Design one blade of a two-blade folding propeller for a spraying drone. Seen from above it turns clockwise. The propeller is 762 mm across with a pitch of 229 mm.

The blade swings on a solid 10 mm pin, parallel to the shaft and 39 mm from it. Washers above and below leave 12 mm of height at the pin. A post on the hub stands 11 mm from the pin's axis, toward the shaft. The blade must fold by more than 90° to either side for transport and fling itself straight when the rotor starts.

Top speed is 4,500 rpm, and full thrust puts 47.5 N on the blade. The hub is sized for a pull of about 2.3 kN. Expect chemical mist, sun and grit.

We need 12,000 a year. Our presses can't wait for thick plastic to cool, so avoid solid lumps.

The pull governs: about 59 g with its centre 176 mm from the shaft gives 2.3 kN at 4,500 rpm. PA6-GF30 carries that, and injection moulding repeats the twisted shape 12,000 times a year.

The eye is 21 mm across, which leaves 0.5 mm to the post. Beside the 10.2 mm bore it has 2 x 5.4 x 12 = 130 mm², so 18 MPa on average. The stress at the bore's skin is higher and needs a spin test.

The neck leaves the eye at full thickness and tapers to 5.5 mm at 55 mm from the pin, without a step to start a crack. To keep it quick to cool, a pocket behind the bore and two flutes core it from below. The pull passes the pocket on both sides, and the flutes run roughly along it.

The chord peaks at 57 mm, and the angle falls from 17° to 5.5° to hold the pitch. Edges 0.8 mm thick carry the mould's parting line.

The model, in FreeCAD:

```python
"""CW blade."""

import math
import FreeCAD as App
import Part
from FreeCAD import Vector

BLADE_PIN = 10
BLADE_ROOT_D = 21
BLADE_ROOT_T = 12
BLADE_LAND = 0.8
LAND_CROWN = 0.02
BLADE = [(0, BLADE_ROOT_D, BLADE_ROOT_D / 2, BLADE_ROOT_T + 1, 0.5, 0, 0, BLADE_ROOT_T + 1), (7, 19, 9.5, 12.2, 0.5, 0, 0, 10),
         (18, 21, 10.5, 10.8, 0.5, 0, 0, 7), (35, 25, 12, 6.8, 0.45, 10, 0.3, 3.5), (55, 36, 16, 5.5, 0.3, 17, 0.5, BLADE_LAND),
         (80, 50, 22, 4.5, 0.2, 17, 1, BLADE_LAND), (110, 57, 25, 4.3, 0.15, 13.7, 1.5, BLADE_LAND), (150, 56, 25, 4, 0.15, 11, 2.5, BLADE_LAND),
         (190, 52, 24, 3.6, 0.15, 9, 3.5, BLADE_LAND), (230, 47, 22, 3.2, 0.15, 7.7, 5, BLADE_LAND), (270, 41, 19, 2.8, 0.15, 6.7, 6.5, BLADE_LAND),
         (300, 35, 16, 2.4, 0.15, 6.1, 7.5, BLADE_LAND), (325, 25, 10, 2, 0.15, 5.7, 8.5, BLADE_LAND), (342, 12, 3, 1.4, 0.15, 5.5, 9.5, BLADE_LAND)]
CORING_X, CORING_FLOOR, CORING_SLOPE, CORING, CORING_CORNER, CORING_FILLET, CORING_DRAFT = 6.8, 3, 22, (30, 9.4), 2, 1.5, 1
FLUTE_X, FLUTE_Y, FLUTE_FLOOR, FLUTE_W, FLUTE_R, FLUTE_L, FLUTE_SPLAY = 9, 2.3, 2, 4.4, 1.8, 60, 4.5
FLUTE_SLOPES = (2.5, 6)  # on the leading and on the trailing side


def pad(width, length, radius, at):
    """The wire of a level rectangle with rounded corners, centred on a point."""
    arcs = []
    for quarter, (x, y) in enumerate(((1, 1), (-1, 1), (-1, -1), (1, -1))):
        centre = at + Vector(x * (width / 2 - radius), y * (length / 2 - radius), 0)
        arcs.append(Part.makeCircle(radius, centre, Vector(0, 0, 1), 90 * quarter, 90 * quarter + 90))
    edges = []
    for arc, following in zip(arcs, arcs[1:] + arcs[:1]):
        edges += [arc, Part.makeLine(arc.Vertexes[-1].Point, following.Vertexes[0].Point)]
    return Part.Wire(edges)


def spline(points):
    curve = Part.BSplineCurve()
    curve.interpolate(points)
    return curve.toShape()


def chord_point(row, hand, along, above):
    """A point of a blade's section: along the chord from the leading edge (0 to 1), and above it in mm."""
    x, chord, lead, _, _, pitch, rise, _ = row
    ahead, turn = lead - along * chord, math.radians(pitch)
    return Vector(x, hand * ahead * math.cos(turn), rise + ahead * math.sin(turn) + above)


def aerofoil(row, hand):
    """The high edges of the neck are crowned, which gives them their draft."""
    _, chord, _, thick, below, _, _, land = row
    crown = LAND_CROWN * (land - BLADE_LAND) / chord
    fullness = ((crown, 0), (0.1, 0.6 + 0.3 * below), (0.33, 1), (0.66, 0.5 + below), (0.9, 1.5 * below), (1 - crown, 0))
    back = [chord_point(row, hand, s, land / 2 + f * (thick - land) * (1 - below)) for s, f in fullness]
    face = [chord_point(row, hand, s, -land / 2 - f * (thick - land) * below) for s, f in fullness]
    leading = [back[0], chord_point(row, hand, 0, 0), face[0]]
    trailing = [back[-1], chord_point(row, hand, 1, 0), face[-1]]
    return Part.Wire([spline(back), spline(trailing), spline(face), spline(leading)])


def flute(side, slope):
    """A drafted slot with a rounded floor, run out along the blade."""
    draft = math.radians(CORING_DRAFT)
    start = Vector(FLUTE_X, side * FLUTE_Y, FLUTE_FLOOR)
    centre = FLUTE_W / 2 - BLADE_ROOT_T * math.tan(draft) - FLUTE_R * math.tan((math.pi / 2 - draft) / 2)
    angles = (draft, (draft + math.pi / 2) / 2, math.pi / 2)
    right, left = [[start + Vector(0, y * (centre + FLUTE_R * math.cos(a)), FLUTE_R * (math.sin(a) - 1)) for a in angles]
                   for y in (1, -1)]
    right_foot, left_foot = [start + Vector(0, y * FLUTE_W / 2, -BLADE_ROOT_T) for y in (1, -1)]
    profile = Part.Wire([Part.Arc(*right).toShape(),
                         Part.makeLine(right[2], left[2]),
                         Part.Arc(left[2], left[1], left[0]).toShape(),
                         Part.makeLine(left[0], left_foot),
                         Part.makeLine(left_foot, right_foot),
                         Part.makeLine(right_foot, right[0])])
    turn = App.Rotation(Vector(0, 0, 1), side * FLUTE_SPLAY) * App.Rotation(Vector(0, 1, 0), slope)
    return Part.Face(profile).extrude(turn.multVec(Vector(FLUTE_L, 0, 0)))


def neck_coring(hand):
    """The pocket lies behind the bore, where the pull passes by on both sides. Its floor ramps into the middle rib, and the flutes run out in the blade's face."""
    width, length = CORING
    depth = 2 * BLADE_ROOT_T
    grow = depth * math.tan(math.radians(CORING_DRAFT))
    top = Vector(CORING_X + width / 2, 0, CORING_FLOOR + 1)
    coring = Part.makeLoft([pad(width, length, CORING_CORNER, top),
                            pad(width + 2 * grow, length + 2 * grow, CORING_CORNER + grow, top - Vector(0, 0, depth))], True, True)

    ramp = App.Placement(Vector(CORING_X, 0, CORING_FLOOR), App.Rotation(Vector(0, 1, 0), CORING_SLOPE))
    above = Part.makeBox(100, 100, 50, Vector(-50, -50, 0))
    coring = coring.cut(above.transformed(ramp.toMatrix()))
    normal = ramp.Rotation.multVec(Vector(0, 0, 1))
    floor_edges = [e for e in coring.Edges if abs((e.CenterOfMass - ramp.Base).dot(normal)) < 1e-4]
    coring = coring.makeFillet(CORING_FILLET, floor_edges)

    return coring.multiFuse([flute(side, slope) for side, slope in zip((hand, -hand), FLUTE_SLOPES)])


hand = -1

bore, half = BLADE_PIN / 2 + 0.1, BLADE_ROOT_T / 2
piece = Part.makeLoft([aerofoil(row, hand) for row in BLADE], True, False, False, 8)
half_root = Part.Face(aerofoil(BLADE[0], hand)).common(Part.makeBox(2, 30, 40, Vector(-1, 0, -20))).Faces[0]
piece = piece.fuse(half_root.revolve(Vector(0, 0, 0), Vector(0, 0, 1), 180))
for z in (-2 * half, half):
    piece = piece.cut(Part.makeCylinder(BLADE_ROOT_D, half, Vector(0, 0, z)))  # the washers' faces
piece = piece.cut(neck_coring(hand))
piece = piece.cut(Part.makeCone(bore + 0.06, bore, half, Vector(0, 0, -half)))
piece = piece.cut(Part.makeCone(bore, bore + 0.06, half))

result = piece.removeSplitter()
Part.show(result)
```
